A hand plane's depth wheel needs a fixed screw to run on, standing straight out behind the cast iron bed. From the bed's faced boss, a blind hole allows 8 mm of No. 12-24 thread (5.5 mm, 1.058 mm pitch), of either hand. The wheel has a left-hand 9/32-24 thread (7.14 mm) 15.3 mm long, and its front face travels from touching the boss to 8.5 mm away. Adjusting the clamped cutter loads the wheel with about 140 N along the axis, and users will sometimes wind it hard against the boss. The stud must not come loose when they do. Expect damp air and little oil. Yearly need: 20,000.

Winding the wheel hard against the boss tries to turn the stud with it. On the left-hand wheel thread that turn is anticlockwise seen from behind, which would unscrew a right-hand end. I therefore make both ends left-handed, so the same turn tightens the stud. Backing a jammed wheel off pulls the other way, so the short end is also set with threadlocker.

It is turned from 11SMnPb30 bar, which cuts and threads freely, and blackened. Blackening alone hardly slows rust in damp air, so the long end is sealed with a dry wax film. The short end is kept free of wax, which would weaken the threadlocker's hold. The 7.14 mm part forms a shoulder that pulls up on the boss. Next to it a relief 4 mm in diameter and 2 mm long lets the small thread run out. That is the weakest section: 140 N on 12.6 mm² is 11 MPa. Winding the wheel hard against the boss loads it far more: 1.5 N·m from the fingers, at a friction of 0.15, pulls with about 1000 N. That is 80 MPa, or 130 MPa with the twist, against a yield of around 400 MPa for the drawn bar.

The long end is 25 mm. With the wheel fully out, its thread ends 23.8 mm from the boss, still short of the 0.8 mm end chamfer. A slot of 1.2 × 1.6 mm in the end takes a screwdriver.

The part in FreeCAD (millimetres):

```python
"""Depth stud. Its shoulder on z = 0: both threads are left-handed, so the wheel's stop on the boss only tightens the short end."""

import FreeCAD as App
import Part
from FreeCAD import Vector

NO12 = 5.5
BIG = 7.14
SLOT_W, SLOT_DEEP = 1.2, 1.6  # for the screwdriver
STUD_L = 25
STUD_SHORT = 8
STUD_RELIEF = (4, 2)


def turned(corners):
    """A round solid about Z, from corners (r, z)."""
    points = [Vector(r, 0, z) for r, z in corners]
    profile = Part.Face(Part.makePolygon(points + points[:1]))
    return profile.revolve(Vector(0, 0, 0), Vector(0, 0, 1), 360)


def slotted(corners, top, width=SLOT_W):
    """A round piece with a screwdriver slot in its top."""
    slot = Part.makeBox(20, width, SLOT_DEEP, Vector(-10, -width / 2, top - SLOT_DEEP))
    return turned(corners).cut(slot)


relief_d, relief_l = STUD_RELIEF

result = slotted([(0, -STUD_SHORT), (NO12 / 2 - 0.5, -STUD_SHORT), (NO12 / 2, 0.5 - STUD_SHORT), (NO12 / 2, -relief_l), (relief_d / 2, -relief_l),
                  (relief_d / 2, 0), (BIG / 2, 0), (BIG / 2, STUD_L - 0.8), (BIG / 2 - 0.8, STUD_L), (0, STUD_L)], STUD_L)
Part.show(result)
```
